Between the two air cylinders of a vacuum gate there must be a guide for the rods that keep the gate upright. Datum: the top of the foot plate, midway between the cylinders.

The cylinders are 52 square and 125 long, at y ±64. They and this part are clamped between foot plate and head plate by M5 tie rods, two of which pass at x 18, y ±20.

Two guide rods of 19.98 run at x -6, y ±20. Their lower ends are at z 2 with the gate down and at z 79 with it up. They run in bronze bushes 26 across and 30 long. The upper pair is pressed into the head plate and sticks out 9 below it; the lower pair belongs in this part.

A cover goes on the face toward -x with two M4 screws, 100 apart. Room air, 30 a year.

What matters is that four bushes line up. So all seats are bored from the top of one 6061 block, in one set-up, and the block takes its place from the head's bushes.

The block is 125 long like the cylinders, so that all three are clamped alike. At 75 wide it has 0.5 of play to each cylinder.

The top 10 of each bore is 26.07, and the head's bushes slip in there. Below, the bore is 26 H7 for a press fit. Both are measured after anodising. Stock bronze bushes of 26 are made to s7, which is 26.035 to 26.056. That leaves them 0.014 to 0.035 of play in the top; for a bore of 26.03 they would be 0.005 to 0.026 too large. Below, it gives a press of 0.014 to 0.056; in a bore of 25.98 it would be 0.055 to 0.076, which can close them onto the rods. The head plate takes the same bushes, so its designer is asked for press seats of 26 H7 too. The lower bushes end at z 82, so the rods still fill them when the gate is up. Further down the bore is 21, which only clears the rods.

The tie rods pass through holes of 11. With 3 of room all round they cannot pull the block out of line. The wall is 4.5 beside the bushes and 2.5 outside the tie rods' holes. The block is anodised.

CAD program (CadQuery, mm):

```python
"""Valve block."""

import cadquery as cq


def pair(y, x=0):
    return [(x, -y), (x, y)]


def spaced(count, pitch):
    return [(k - (count - 1) / 2) * pitch for k in range(count)]


TAP_DEPTH = {3: 8, 4: 10, 5: 12, 6: 14, 8: 16}
SLIP = 0.07  # added to the bush's nominal size for the slip seat; stock bushes are s7, 0.035 to 0.056 over nominal
LEAD_IN = 0.5
LARGE_BUSH = (20, 26, 30)
WIPER_H = 4
VALVE_Z = 300
VALVE_PLATE = 25
CYLINDER_L = 125
CYLINDER_SIDE = 52
VALVE_STROKE = 80
CYLINDER_X, CYLINDER_Y, CYLINDER_Z = -292, 64, VALVE_Z + VALVE_PLATE
HEAD_Z = CYLINDER_Z + CYLINDER_L
BLOCK_BOLTS = pair(20, 18)
TIE_ROD_HOLE = 11
VALVE_COVER_SCREWS = spaced(2, 100)
GATE_Z = 500
BEAM_X = -298
VALVE_GUIDES = pair(20)
VALVE_GUIDE_L = 173
LOWER_BUSH_Z, UPPER_BUSH_Z = GATE_Z - VALVE_GUIDE_L + VALVE_STROKE, HEAD_Z + VALVE_PLATE - WIPER_H - LARGE_BUSH[2]


guide = (
    cq.Workplane("XY")
    .box(CYLINDER_SIDE, 2 * CYLINDER_Y - CYLINDER_SIDE - 1, CYLINDER_L, centered=(True, True, False))
    .faces(">Z")
    .workplane(origin=(BEAM_X - CYLINDER_X, 0, CYLINDER_L))
    .pushPoints(VALVE_GUIDES)
    .cboreHole(LARGE_BUSH[0] + 1, LARGE_BUSH[1], HEAD_Z - LOWER_BUSH_Z)  # press seat, H7 after anodising
    # the head's bushes are to slip in here, and set the block in line
    .faces(">Z")
    .workplane(origin=(BEAM_X - CYLINDER_X, 0, CYLINDER_L))
    .pushPoints(VALVE_GUIDES)
    .hole(LARGE_BUSH[1] + SLIP, HEAD_Z - UPPER_BUSH_Z + 1)
    .faces(">Z")
    .edges("%CIRCLE")
    .chamfer(LEAD_IN)
    .faces(">Z")
    .workplane(origin=(0, 0, CYLINDER_L))
    .pushPoints(BLOCK_BOLTS)
    .hole(TIE_ROD_HOLE)
)

# Tapped holes, drawn at the thread's major diameter.
guide = (
    guide.faces("<X")
    .workplane(origin=(-CYLINDER_SIDE / 2, 0, CYLINDER_L / 2))
    .pushPoints([(0, z) for z in VALVE_COVER_SCREWS])
    .hole(4, TAP_DEPTH[4])
)

result = guide
```
